- Base of a rising flash-lamp head. Datum: lamp axis, y forward, mm.
- It bolts onto a carriage top 56 × 34, centred at (0, -112), M5 at x = ±20, y = -103 and -121. A 16 mm lift screw passes through at (0, -112), and a 27 mm rubber stop, 6 mm thick under a wider block, meets the top face round it.
- On top: a quartz tube, nominally 100 across but up to 2% over, on a soft ring; four M12 x 1 rods at radius 72, at 0, 90, 180 and 270°.
- A ceramic holder, foot 88 × 24 along y, M3 at (0, ±39), has wiring wells reaching below the floor. Cooling air rises past it.
- Underneath, M3: a board at (-69 and -45, ±33), a coil at (56, ±27). Earth: M5 (46, -55).
- It travels in a tube of 88.5 inside radius, which is open along the rear over 72° (104 wide), where the carriage reaches in.
- Load: 60 N on the lamp axis, and 250 N up to 200 in front of it. 200 a year.

The whole head hangs out 95 mm from the carriage on this plate, so I size it there first. At 56 mm wide and 12 mm thick the root sees (250 × 295 + 60 × 95) / 1344 = 59 MPa, less than a quarter of the yield strength of 6061-T6. The 12 mm also gives the rods a proper thread without nuts.

Outline and centre hole are laser-cut; the tube's seat is milled, and the threads are made in a jig. The disc has a radius of 84 mm, which leaves 4.5 mm inside the tube it travels in, and runs into a tail over the carriage.

The seat is 102.5 mm across, because quartz tube is drawn and may come at 102, and 7 mm deep, so it holds the glass sideways as well. The 68 mm centre hole is shorter than the holder's foot, which bridges it while air passes on both sides. The tail screws sink 5.5 mm into the top, so their heads stay clear of the block when the rubber stop is squeezed.

The part in build123d (millimetres):

```python
"""Lamp floor."""

import math
from build123d import *

def quad(x, y, centre=(0, 0)):
    """The four corners of a rectangle about centre."""
    return [(centre[0] + i * x, centre[1] + j * y) for i, j in ((1, 1), (-1, 1), (-1, -1), (1, -1))]


def around(r, angles):
    """Points on a circle."""
    return [(r * math.cos(math.radians(a)), r * math.sin(math.radians(a))) for a in angles]


def moved(spots, by):
    return [(x + by[0], y + by[1]) for x, y in spots]


CLEAR = {3: 3.4, 4: 4.5, 5: 5.5, 6: 6.6, 8: 9}
LEAD_IN = 0.5
POST = 30
FRAME_Y = 180
LAMP_EARTH = (46, -55)
SCREW_Y = -112
PLATE_T = 8
PLATE_Y = POST / 2 - FRAME_Y + PLATE_T
RUNNER_H = 28
BOSS_W = 56
BOSS_Y = SCREW_Y - PLATE_Y - RUNNER_H
SCREW_HOLE_D = 20
LAMP_PLATE_R = 84
LAMP_PLATE_T = 12
TAIL_HOLES = quad(20, 9)
SEAT_D = 102.5
SEAT_DEPTH = 7
FLOOR_HOLE_D = 68  # the ceramic holder bridges it, and the air passes on both sides
ROD_R = 72
ROD_THREAD = 12
RODS = around(ROD_R, range(0, 360, 90))
HOLDER_HOLES = [(0, -39), (0, 39)]
COIL_AT, COIL_HOLES = (56, 0), [(0, -27), (0, 27)]
TRIGGER_BOARD_AT = (-57, 0)
TRIGGER_BOARD_HOLES = quad(12, 33)
DOWN = (Align.CENTER, Align.CENTER, Align.MAX)


def holes(d, spots, face=Plane.XY, depth=None):
    """Holes in the piece being built, at spots on that face: right through, or blind to depth."""
    with Locations(face), Locations(*spots):
        if depth:
            Cylinder(d / 2, depth, align=DOWN, mode=Mode.SUBTRACT)
        else:
            Hole(d / 2)


def tapped_through(threads):
    for d, spots in threads.items():
        holes(d, spots)


def seat(d, spots, face, depth):
    """A bore with its lead-in chamfer."""
    holes(d, spots, face, depth)
    with Locations(face), Locations(*spots):
        Cone(d / 2, d / 2 + LEAD_IN, LEAD_IN, align=DOWN, mode=Mode.SUBTRACT)


def lamp_floor_plan():
    with BuildSketch() as plan:
        Circle(LAMP_PLATE_R)
        with Locations((0, SCREW_Y - BOSS_Y)):
            Rectangle(BOSS_W, LAMP_PLATE_R, align=(Align.CENTER, Align.MIN))
        fillet(plan.vertices().filter_by(lambda v: v.Y < -1), 7)
    return plan.sketch


def lamp_seat():
    """The recess for the quartz sleeve."""
    seat(SEAT_D, [(0, 0)], Plane.XY.offset(LAMP_PLATE_T), SEAT_DEPTH)


TAIL_SCREWS, TAIL_SINK = moved(TAIL_HOLES, (0, SCREW_Y)), (10, 5.5)
TRIGGER_SCREWS = moved(TRIGGER_BOARD_HOLES, TRIGGER_BOARD_AT) + moved(COIL_HOLES, COIL_AT)

with BuildPart() as floor:
    extrude(lamp_floor_plan(), LAMP_PLATE_T)
    lamp_seat()
    holes(FLOOR_HOLE_D, [(0, 0)])
    holes(SCREW_HOLE_D, [(0, SCREW_Y)])
    holes(CLEAR[5], TAIL_SCREWS)
    holes(TAIL_SINK[0], TAIL_SCREWS, Plane.XY.offset(LAMP_PLATE_T), TAIL_SINK[1])
    tapped_through({ROD_THREAD: RODS, 5: [LAMP_EARTH], 3: TRIGGER_SCREWS + HOLDER_HOLES})

result = floor.part
```
